- Hand knob that locks a children's folding climbing frame open. An adult turns it without tools; 6,000 a year.
- Datum: the floor of a round seat in a wooden plate. The seat is 22.5 mm across and 4.5 deep; the outer 2 mm widen at 45 degrees.
- The knob must fill the seat closely enough to block sideways movement, and leave it within five turns.
- It runs on a fixed M6 stud, pitch 1 mm, whose tip stands 18 mm above the datum. A steel M6 insert, 15 long and 12 outside, bonded in with epoxy, gives it its thread.
- It can be wound off, so it must not fit the 31.7 mm small-parts cylinder.
- Tightened by hand to about 0.6 Nm.
- One-off tooling: under €1,000.

With so little tooling money a mould is out, so the knob is routed from 25 mm plywood, boss and grip in one piece. Crossed plies also keep the insert from splitting the boss, which has only 5 mm of wood outside the insert's thread.

The boss is 22 mm across, 0.5 less than the seat, and 8 long. That holds the grip 3.5 mm off the plate. A 0.5 mm chamfer leads it in. Five turns lift it 5 mm, clear of the 4.5 mm seat.

The insert's hole is 10 mm wide and 20 deep: the stud's tip reaches 18, so it can't bottom, and the outer face stays closed.

Six lobes give grip. They measure 36 mm over opposite tips and 33 at the narrowest, still too wide for the cylinder. The coves have a 4 mm radius, so a small cutter can follow them, and they stay outside the boss. Grip edges are rounded to 3 mm. Lacquer goes on with the bore masked.

The part in CadQuery (millimetres):

```python
"""Knob."""

import math

import cadquery as cq

EDGE_R = 3  # round both faces of the grip
KNOB_D, KNOB_T, LOBES, LOBE_R, COVE_R = 36, 17, 6, 6.5, 4  # too large for the small-parts cylinder of EN 71-1
BOSS_D, BOSS_L, BOSS_CHAMFER = 22, 8, 0.5  # on the knob's back
LOCK_HOLE, LOCK_DEPTH = 10, 20  # hardwood pilot for the M6 x 15 insert, and room for the stud's tip


def polar(radius, angle):
    return radius * math.cos(angle), radius * math.sin(angle)


ring = KNOB_D / 2 - LOBE_R
half = math.pi / LOBES

# each cove is tangent to the two lobes beside it
cove_ring = ring * math.cos(half) + math.sqrt((LOBE_R + COVE_R) ** 2 - (ring * math.sin(half)) ** 2)
cove_x, cove_y = polar(cove_ring, half)
share = LOBE_R / (LOBE_R + COVE_R)
tangent_x, tangent_y = ring + (cove_x - ring) * share, cove_y * share
tangent_r, tangent_a = math.hypot(tangent_x, tangent_y), math.atan2(tangent_y, tangent_x)

outline = cq.Workplane("XY", origin=(0, 0, BOSS_L)).moveTo(*polar(tangent_r, -tangent_a))
for i in range(LOBES):
    a = 2 * half * i
    outline = outline.threePointArc(polar(KNOB_D / 2, a), polar(tangent_r, a + tangent_a))
    outline = outline.threePointArc(
        polar(cove_ring - COVE_R, a + half), polar(tangent_r, a + 2 * half - tangent_a)
    )

knob = outline.close().extrude(KNOB_T).faces("<Z or >Z").edges().fillet(EDGE_R)
boss = cq.Workplane("XY").circle(BOSS_D / 2).extrude(BOSS_L).faces("<Z").edges().chamfer(BOSS_CHAMFER)
lock_hole = cq.Workplane("XY").circle(LOCK_HOLE / 2).extrude(LOCK_DEPTH)

result = knob.union(boss).cut(lock_hole)
```
